Two of these on one 5/16-18 rod, one on each side of a fixed post, set and lock the blade's lean in a scraper plane, so 4,000 are needed a year. Each must seat evenly on the post's 15 mm ball, which has a 9 mm hole through it, while the rod tilts up to 4.2 degrees. From the ball's centre, the post's face round the ball lies 3.5 mm out, a rib beyond 13.75 mm radius stands 7.3 mm out, and a moving lug comes as near as 13.5 mm. Bare fingers turn them with up to 1.2 N m, which squeezes the ball with about 600 N.

A flat nut would touch a tilted ball seat on one side only. A 90 degree cup lies on the 15 mm ball in a full ring 10.6 mm across, outside the 9 mm hole, and stays seated as the rod tilts.

The length is tight: 13.5 mm to the lug. A nose 14 mm across carries the cup down past the rib's level. The finger rim starts 8 mm from the ball's centre and ends at 13 mm, which leaves 0.5 mm. About 6.4 mm of thread remains behind the cup.

The rim is 26 mm across. At full tilt its near edge dips to 7.1 mm out, just under the rib's level, but there it is still inside the 13.75 mm radius and clears the rib by about 0.3 mm. It passes that radius only 9.7 mm out, beyond the rib. Its straight knurl is split into two bands by a groove. I turn the nut from brass C360 bar: it cuts fast, and sweat doesn't rust it.

The part in FreeCAD (millimetres):

```python
"""Adjusting nut. The origin is the centre of the post's ball, and the cup faces down on it."""

from math import pi, sqrt

import FreeCAD as App
import Part
from FreeCAD import Vector

ADJUST_D = 7.94
BALL_R = 7.5
NUT_D = 26
RIM = 5
RIM_CHAMFER = 0.5
GROOVE, GROOVE_DEPTH, KNURL_PITCH, KNURL_DEPTH = 1, 0.6, 1, 0.35
NUT_OFFSET = 8  # from the post's middle to a seated nut's rim
NOSE_R, NOSE_Z = 7, 4.7  # the nut's nose, from the ball's centre
CUP_R = BALL_R * sqrt(2) - NOSE_Z  # mouth of the 90 degree cup that lies on the ball


def banded_rim(d, z):
    """Half section of a rim with two knurled bands, from z up."""
    r, c = d / 2, RIM_CHAMFER
    groove = (z + (RIM - GROOVE) / 2, z + (RIM + GROOVE) / 2)
    return [(r - c, z), (r, z + c), (r, groove[0]), (r - GROOVE_DEPTH, groove[0]), (r - GROOVE_DEPTH, groove[1]), (r, groove[1]), (r, z + RIM - c), (r - c, z + RIM)]


def knurl(d, z):
    """Straight knurl across a rim, from z up."""
    r = d / 2 - KNURL_DEPTH
    outline = Part.makePolygon([Vector(r, 0, z), Vector(r + 0.4, -0.4, z), Vector(r + 0.4, 0.4, z), Vector(r, 0, z)])
    tooth = Part.Face(outline).extrude(Vector(0, 0, RIM))
    count = round(pi * d / KNURL_PITCH)
    return [tooth.rotated(Vector(0, 0, 0), Vector(0, 0, 1), i * 360 / count) for i in range(count)]


profile = [(0, NOSE_Z + CUP_R), (CUP_R, NOSE_Z), (NOSE_R, NOSE_Z), *banded_rim(NUT_D, NUT_OFFSET), (0, NUT_OFFSET + RIM)]
section = Part.Face(Part.makePolygon([Vector(x, 0, z) for x, z in profile + profile[:1]]))
nut = section.revolve(Vector(0, 0, 0), Vector(0, 0, 1), 360)
nut = nut.cut(knurl(NUT_D, NUT_OFFSET))
nut = nut.cut(Part.makeCylinder(ADJUST_D / 2, NUT_OFFSET + RIM))

result = nut
Part.show(result)
```
